- Seals a removable cover on the rear of a robot's base against dust and splashes, IP54.
- Datum: the middle of the groove in the cover's inner face.
- Groove: 4 mm wide, 1.35 deep. Its middle line is a rectangle of 149 by 147 with corners of 8 mm radius.
- Counterface: flat milled iron. Eight M4 screws pull the cover down until metal meets metal.
- The cover comes off at each change of a battery cell and must seal again.
- Oil mist in the air, indoors.
- Yearly need: 400.

Once the cover is down, the seal has exactly 1.35 mm of height. A ring 2 mm thick is squeezed by a third there. Its section is 3.8 × 2 = 7.6 mm², while the closed groove holds only 4 × 1.35 = 5.4. Solid rubber can't shrink and would hold the cover off the metal; closed-cell foam can, and it lets no water through. It must be foam of nitrile or neoprene rubber, as oil mist swells the common EPDM.

The ring is 3.8 mm wide, so it drops into the groove with 0.1 mm of play on each side. It follows the groove's middle line and 8 mm corners in one piece, without a joint that could leak. With that play a bare ring isn't held in the upright cover, and one that drops out is pinched between the metal faces. So the sheet is ordered with adhesive on one side, which keeps the ring on the groove's floor whenever the cover comes off. The adhesive is acrylic, as oil mist softens the rubber-based kind. Its film of about 0.05 mm leaves the squeeze at a third. The groove must be wiped free of oil before the ring is pressed in.

A steel-rule die cuts it from sheet. Such a die is cheap enough for 400 a year, which a mould would not be.

The model, in CadQuery:

```python
"""Plate gasket, drawn free. It stands on the groove's floor at z = 0; the cover's inner face lies at z = 1.35.
Closed-cell foam of nitrile or neoprene rubber, with acrylic adhesive on the side at z = 0."""

import cadquery as cq

GASKET = 2
GASKET_PLAY = 0.2
REAR_OPENING = (142, 140)

# The seat of a gasket: a rounded rectangle about the face's origin, by its middle line.
wide = REAR_OPENING[0] + 7
high = REAR_OPENING[1] + 7
corner = 8
width = 4


def rounded(out):
    return (
        cq.Workplane("XY")
        .rect(wide + 2 * out, high + 2 * out)
        .extrude(GASKET)
        .edges("|Z")
        .fillet(corner + out)
    )


out = (width - GASKET_PLAY) / 2

result = rounded(out).cut(rounded(-out))
```
